- Parks one glass vial upright while a robot lowers a syringe onto the vial's connector.
- Vial: 32 across, flat base with a 1 mm edge bevel.
- Four guide pins stand round the vial on a 48 circle. Each is 7.8 across, with a 6.53 shank 10 long to be pressed into this part.
- Table: one M5 thread on the vial's axis. The next holder's axis is 95 away.
- The robot's lowest position puts the vial's base 5 above the table, so the base must stand higher than that.
- Load: 50 N straight down. The vial must lift out freely.
- A vial set down anywhere between the pins must find its place by itself.
- Wiped by hand; 75 a year.

The part is round apart from its pin holes, so it is turned from 6061-T6 bar, 60 across and 15 high. The seat is turned too, and the pin holes are drilled and reamed.

The seat is 32.5 across, 0.25 clear all round, and 8 deep. Its floor is 7 above the table. That leaves room for the one fixing screw: 3.5 of metal under the head and a button head 2.75 high make 6.25, so the vial never touches it.

Toward a pin, a vial can stand 4.1 off centre. The edge of its flat base then reaches 15 + 4.1 = 19.1 from the axis. A 60 degree funnel opens the seat to 39, a radius of 19.5, so the vial slides in. Toward the gap between two pins it can stand 6.6 off. Its edge then rests 2.1 outside the funnel and the vial has to tip in, which must be tested.

The pin holes are 6.5 for a 0.03 press fit and go right through. Between hole and funnel 1.25 remains.

The part in build123d (millimetres):

```python
"""Vial holder."""

import math
from build123d import *

UP = (0, 0, 1)
CLEAR = {3: 3.4, 4: 4.5, 5: 5.5, 6: 6.6, 8: 9}  # ISO 273 medium
SINK = {3: 6.2, 4: 8, 5: 10, 6: 11}  # counterbores
LEAD_IN = 0.5
VIAL = 32
HOLDER = 60
HOLDER_HEIGHT = 15
HOLDER_SEAT = 8
HOLDER_GRIP = 3.5
VIAL_SEAT, FUNNEL, FUNNEL_ANGLE = VIAL + 0.5, 39, 60
FUNNEL_DEPTH = (FUNNEL - VIAL_SEAT) / 2 / math.tan(math.radians(FUNNEL_ANGLE / 2))
PIN_CIRCLE = 48
PIN_SHANK = 6.5
STANDING, HANGING = (Align.CENTER, Align.CENTER, Align.MIN), (Align.CENTER, Align.CENTER, Align.MAX)
CUT = Mode.SUBTRACT


def hole(spots, out, d, depth):
    """Holes into the face that looks toward out."""
    with Locations(*[Plane(spot, z_dir=out) for spot in spots]):
        Cylinder(d / 2, depth, align=HANGING, mode=CUT)


def sunk(spots, out, size, through, grip):
    """Counterbored screw holes that leave grip under the head."""
    hole(spots, out, CLEAR[size], through)
    hole(spots, out, SINK[size], through - grip)


with BuildPart() as holder:
    Cylinder(HOLDER / 2, HOLDER_HEIGHT, align=STANDING)
    chamfer(holder.edges().filter_by(GeomType.CIRCLE), LEAD_IN)
    hole([(0, 0, HOLDER_HEIGHT)], UP, VIAL_SEAT, HOLDER_SEAT)
    with Locations((0, 0, HOLDER_HEIGHT)):
        Cone(VIAL_SEAT / 2, FUNNEL / 2, FUNNEL_DEPTH, align=HANGING, mode=CUT)
    sunk([(0, 0, HOLDER_HEIGHT)], UP, 5, HOLDER_HEIGHT, HOLDER_GRIP)
    with PolarLocations(PIN_CIRCLE / 2, 4):
        Hole(PIN_SHANK / 2)

result = holder.part
```
